Eighteen of these a year close the backs of a swimming robot's driven sections. They open by hand. Origin on the joint axis, x aft, z up from the belly.
- Seat: the hull's top at z = 40. The rim to seal spans x 13–75, is 40 mm wide over all and has 8 mm corners. It is 4.5 mm broad, so the opening inside it spans x 17.5–70.5 and is 31 mm wide, less bosses of 3.7 mm radius round the four magnets inside the seal.
- Hull magnets, 5 × 3 mm: (20.5, ±13), (67, ±13), and (11, ±16) outside the seal. Cord: 2 mm sponge.
- A rubber arm, 24 mm wide with its top at z = 39.5, swings ±60° under the nose and may sag or twist.
- Hold down boards (x 31–63, y ±9.7 to ±10.7, top z = 44) and a staple (x = 67, top z = 43).
- Carry one straight light board, 63 × 9 mm. Its lights, at x = 0 and x = 57, must show from above.
- Breathe through a 5 mm membrane disc, above the waterline at z = 48.
- Stay below z = 65, and clear of a 17 mm motor at x = 36 that reaches z = 46.

A domed shell with seats on both faces suits printing at this number. I use PA12 with 2 mm walls, mill the seal face and paint the piece.

The seal runs round the rear opening only. Two magnets on the cheeks, ahead of it, hold the nose down. Over the arm's path the underside is raised by 2 mm, so the arm has 2.5 mm of air.

The two light windows sit at different heights, z = 52.7 and z = 56, because the rear one is on a hump. Pads under both come down to one plane at z = 49.5, so a single straight board serves them. One screw and a peg hold it.

Ribs stop 0.5 mm above boards and staple and keep both from rising.

The membrane's centre lies on the hump's rear slope at z = 53.7, more than 5 mm above the waterline, tilted by 45°, over a 1.8 mm bore.

The part in build123d (millimetres):

```python
"""Top cover."""

from collections import namedtuple
from build123d import *

WIDTH = 40
BACK = 75
CORNER = 8
DECK = 40
RIDGE = ((-21, 52.5), (35, 54.5), (76, 53.5))
RIDGE_EDGE = 7
HUMP_X, HUMP_LENGTH, HUMP_WIDTH, HUMP_TOP = 43, 56, 31, 57.5
HUMP_FOOT, HUMP_SLOPE, HUMP_EDGE, HUMP_BLEND = 52.5, 4, 4, 1.5
WALL = 2
RIM, RIM_T = 4.5, 2.6
LIP_L, LIP_T, LIP_H, LIP_PLAY = 7, 1.2, 1.5, 0.3
PRINT_PLAY = 0.5  # wherever a face stays as printed
LEAD_IN = 0.4
STEP_R = 13
CHEEK = 62  # the cheeks stop the link at about 65 degrees
NOSE_RELIEF = 2  # the top cover stands clear of the link as this sags or twists
MAGNET_D = 5
GLUE_PLAY = 0.1
POCKET_H = 3.2
BOSS_R, BOSS_H = 3.7, 4.2
MAGNET_Y, MAGNET_XS = 13, (20.5, 67)
CHEEK_MAGNETS = ((11, -16), (11, 16))  # with these, a top cover's nose stays down under a lift of 20 N
GROOVE_W = 1.6
GROOVE_DEPTH = 1.4
GROOVE_IN = 2.2
Light = namedtuple("Light", "x seat")
LIGHTS = (Light(0, 52.7), Light(57, 56))
WINDOW_D = 6
STEM_D = 4
LIGHT_Z, LIGHT_BOARD, LIGHT_T, LED_ROOM_D, LED_ROOM_H = 49.5, 12, 0.8, 8, 1.4
PEG_D = 1.2
STRIP_SCREW_X = 32
STRIP_PEG_X = 52
BREATHER_D, BREATHER_X, BREATHER_Z, BREATHER_TILT, BREATHER_BORE = 5, 69.4, 53.7, 45, 1.8
STAPLE_D = 2
STAPLE_X = 67
STAPLE_TOP = 42
POST_D = 6.4
BOARD_L, BOARD_H, BOARD_T, BOARD_X, BOARD_Y, BOARD_Z = 32, 28, 1, 47, 9.7, 30
GUIDE_GRIP = 1.2
BOARD_TOP = BOARD_Z + BOARD_H / 2
TAPPING_PILOT = 1.7
UP = (Align.CENTER, Align.CENTER, Align.MIN)
DOWN = (Align.CENTER, Align.CENTER, Align.MAX)
SIDES = (-1, 1)


def level(z):
    return Plane.XY.offset(z)


def plan(nose=0, inset=0):
    """A driven section from above: a round nose and a square back."""
    with BuildSketch() as outline:
        with Locations((nose, 0)):
            Rectangle(BACK - nose - inset, WIDTH - 2 * inset, align=(Align.MIN, Align.CENTER))
            fillet(outline.vertices().group_by(Axis.X)[-1], CORNER - inset)
            Circle(WIDTH / 2 - inset)
    return outline.sketch


def hatch(inset=0):
    """The top of a module's hull, behind the step."""
    with BuildSketch() as outline:
        with Locations(((STEP_R + BACK) / 2, 0)):
            RectangleRounded(BACK - STEP_R - 2 * inset, WIDTH - 2 * inset, CORNER - inset)
    return outline.sketch


def magnet_spots(nose=None):
    """Two magnets on each side, and one in the nose where the opening reaches it."""
    return [(x, side * MAGNET_Y) for x in MAGNET_XS for side in SIDES] + ([] if nose is None else [(nose - MAGNET_Y, 0)])


def top_pockets(nose):
    """A module's top cover has two more magnets, on the cheeks."""
    return magnet_spots(nose) + (list(CHEEK_MAGNETS) if nose is None else [])


def step():
    """The room in which the link swings, between the two cheeks."""
    touch = Vector(0, STEP_R).rotate(Axis.Z, -CHEEK)
    far = touch + Vector(-WIDTH, 0).rotate(Axis.Z, -CHEEK)
    with BuildSketch() as outline:
        Polygon((touch.X, touch.Y), (far.X, far.Y), (-WIDTH, 0), (far.X, -far.Y), (touch.X, -touch.Y), align=None)
        Circle(STEP_R)
    return outline.sketch


def rim_line(nose, inset):
    """The outer edge of a rim, set in: the hatch, or a whole section."""
    return hatch(inset) if nose is None else plan(nose, inset)


def mouth(nose=None):
    """The opening inside a rim, less the magnets' bosses."""
    with BuildSketch() as opening:
        add(rim_line(nose, RIM))
        with Locations(*magnet_spots(nose)):
            Circle(BOSS_R, mode=Mode.SUBTRACT)
    return opening.sketch


def groove(nose=None):
    with BuildSketch() as ring:
        add(rim_line(nose, GROOVE_IN - GROOVE_W / 2))
        add(rim_line(nose, GROOVE_IN + GROOVE_W / 2), mode=Mode.SUBTRACT)
    return ring.sketch


def turned(*corners):
    """A solid of revolution about z, from the corners (diameter, z) of its half section."""
    with BuildPart() as piece:
        with BuildSketch(Plane.XZ):
            Polygon(*[(d / 2, z) for d, z in corners], align=None)
        revolve(axis=Axis.Z)
    return piece.part


def arch(nose, ridge, edge, inset=0):
    """A top cover's body: the section's outline under a roof that arches along it."""
    foot = DECK + (RIM_T if inset else 0)
    with BuildPart() as body:
        extrude(level(foot) * plan(nose, inset), HUMP_TOP - foot)
        with BuildSketch(Plane.XZ):
            with BuildLine():
                roof = ThreePointArc(*[(x, z - inset) for x, z in ridge])
                Polyline(roof @ 1, (ridge[-1][0], DECK), (ridge[0][0], DECK), roof @ 0)
            make_face()
        extrude(amount=WIDTH, both=True, mode=Mode.INTERSECT)
        fillet(body.faces().sort_by(Axis.Z)[-1].edges(), edge - inset)
    return body.part


def hump(inset=0):
    """The raised back over the motor."""
    with BuildPart() as back:
        for z, less in ((HUMP_FOOT - inset, 0), (HUMP_TOP - inset, HUMP_SLOPE)):
            with BuildSketch(level(z)):
                with Locations((HUMP_X, 0)):
                    SlotOverall(HUMP_LENGTH - 2 * (less + inset / 2), HUMP_WIDTH - 2 * (less + inset / 2))
        loft()
        fillet(back.edges().group_by(Axis.Z)[-1], HUMP_EDGE - inset)
    return back.part


def lips(z, way):
    """Four lips that locate a cover between the magnets' bosses."""
    length = MAGNET_XS[1] - MAGNET_XS[0] - 2 * (BOSS_R + LIP_PLAY)
    outer = WIDTH / 2 - RIM - LIP_PLAY
    with BuildPart() as tabs:
        with BuildSketch(Plane.YZ.offset(sum(MAGNET_XS) / 2)):
            Polygon((outer - LIP_T, z - way * RIM_T), (outer + 2 * LIP_PLAY, z - way * RIM_T), (outer + 2 * LIP_PLAY, z), (outer, z),
                    (outer, z + way * (LIP_H - LEAD_IN)), (outer - LEAD_IN, z + way * LIP_H), (outer - LIP_T, z + way * LIP_H), align=None)
            mirror(about=Plane.YZ)
        extrude(amount=length / 2, both=True)
        with Locations((sum(MAGNET_XS) / 2, 0, z)):
            Box(length - 2 * LIP_L, WIDTH, 4 * RIM_T, mode=Mode.SUBTRACT)
    return tabs.part


def light_pad(light):
    """The pad under the roof against which an LED's board lies."""
    with BuildPart() as pad:
        with BuildSketch(level(LIGHT_Z)):
            with Locations((light.x, 0)):
                RectangleRounded(LIGHT_BOARD, LIGHT_BOARD, 1)
        extrude(amount=light.seat - LIGHT_Z - LIP_PLAY)
    return pad.part


def light_hole(light, window_d):
    """The window's seat, the hole for its stem, and the room for the LED."""
    top, room = light.seat + 2 * WALL, LIGHT_Z + LED_ROOM_H
    return Pos(X=light.x) * turned((0, LIGHT_Z), (LED_ROOM_D, LIGHT_Z), (LED_ROOM_D, room), (STEM_D + PRINT_PLAY, room),
                                   (STEM_D + PRINT_PLAY, light.seat), (window_d + PRINT_PLAY, light.seat), (window_d + PRINT_PLAY, top), (0, top))


def lid(outside, room, nose, lights):
    """A top cover from its outside and its room: rim, groove, lips, magnets, board keepers and lights."""
    with BuildPart() as cover:
        add(outside)
        add(room, mode=Mode.SUBTRACT)
        extrude(level(DECK) * mouth(nose), RIM_T, mode=Mode.SUBTRACT)
        with Locations(*[(x, y, DECK + RIM_T) for x, y in magnet_spots(nose)]):
            Cylinder(BOSS_R - GLUE_PLAY, BOSS_H - RIM_T, align=UP)
        with Locations(*[(x, y, DECK) for x, y in top_pockets(nose)]):
            Cylinder((MAGNET_D + GLUE_PLAY) / 2, POCKET_H, align=UP, mode=Mode.SUBTRACT)
        extrude(level(DECK) * groove(nose), GROOVE_DEPTH, mode=Mode.SUBTRACT)
        add(lips(DECK, -1))
        add(keepers(outside))
        for light, window_d in lights:
            add(light_pad(light))
            add(light_hole(light, window_d), mode=Mode.SUBTRACT)
    return cover.part


def keepers(outside):
    """Four ribs keep the boards down in their slots, and a fifth the staple in its holes."""
    with BuildPart() as ribs:
        with BuildSketch(level(BOARD_TOP + PRINT_PLAY)):
            with Locations(*[(BOARD_X + end * (BOARD_L - GUIDE_GRIP) / 2, side * (BOARD_Y + BOARD_T / 2)) for end in SIDES for side in SIDES]):
                Rectangle(WALL, 2 * WALL)
        extrude(amount=HUMP_TOP - BOARD_TOP)
        with Locations((STAPLE_X, 0, STAPLE_TOP + STAPLE_D / 2 + PRINT_PLAY)):
            Box(WALL, 2 * WALL, HUMP_TOP - STAPLE_TOP, align=UP)
        add(Pos(Z=-WALL / 2) * outside, mode=Mode.INTERSECT)
    return ribs.part


def module_back():
    with BuildPart() as back:
        add(arch(0, RIDGE, RIDGE_EDGE))
        add(hump())
        fillet(back.edges(Select.NEW), HUMP_BLEND)
    return back.part


BREATHER = Pos(BREATHER_X, 0, BREATHER_Z) * Rot(Y=BREATHER_TILT)

with BuildPart() as room:
    add(arch(0, RIDGE, RIDGE_EDGE, WALL))
    add(hump(WALL))
    # the nose's raised floor, and the bosses of the cheeks' magnets
    with Locations((STEP_R + WALL, 0, DECK)):
        Box(WIDTH, WIDTH, NOSE_RELIEF + WALL, align=(Align.MAX, Align.CENTER, Align.MIN), mode=Mode.SUBTRACT)
    with Locations(*[(x, y, DECK) for x, y in CHEEK_MAGNETS]):
        Cylinder(BOSS_R, POCKET_H + WALL, align=UP, mode=Mode.SUBTRACT)
with BuildPart() as cover:
    add(lid(module_back(), room.part, None, [(light, WINDOW_D) for light in LIGHTS]))
    extrude(level(DECK) * step(), NOSE_RELIEF, mode=Mode.SUBTRACT)
    # post and peg of the light strip
    with Locations((STRIP_SCREW_X, 0, LIGHT_Z)):
        Cylinder(POST_D / 2, HUMP_TOP - WALL / 2 - LIGHT_Z, align=UP)
        Cylinder(TAPPING_PILOT / 2, HUMP_TOP - LIGHT_Z - WALL + LIP_PLAY, align=UP, mode=Mode.SUBTRACT)
    with Locations((STRIP_PEG_X, 0, LIGHT_Z)):
        Cylinder(PEG_D / 2, LIGHT_T + LEAD_IN, align=DOWN)
    # boss, seat and bore of the breather
    with Locations(BREATHER):
        Cylinder(BREATHER_D / 2 + 3 * PRINT_PLAY, WALL, align=DOWN)
        Cylinder((BREATHER_D + PRINT_PLAY) / 2, 2 * WALL, align=UP, mode=Mode.SUBTRACT)
    with Locations(BREATHER.position):
        Cylinder(BREATHER_BORE / 2, 4 * WALL, mode=Mode.SUBTRACT)

result = cover.part
```
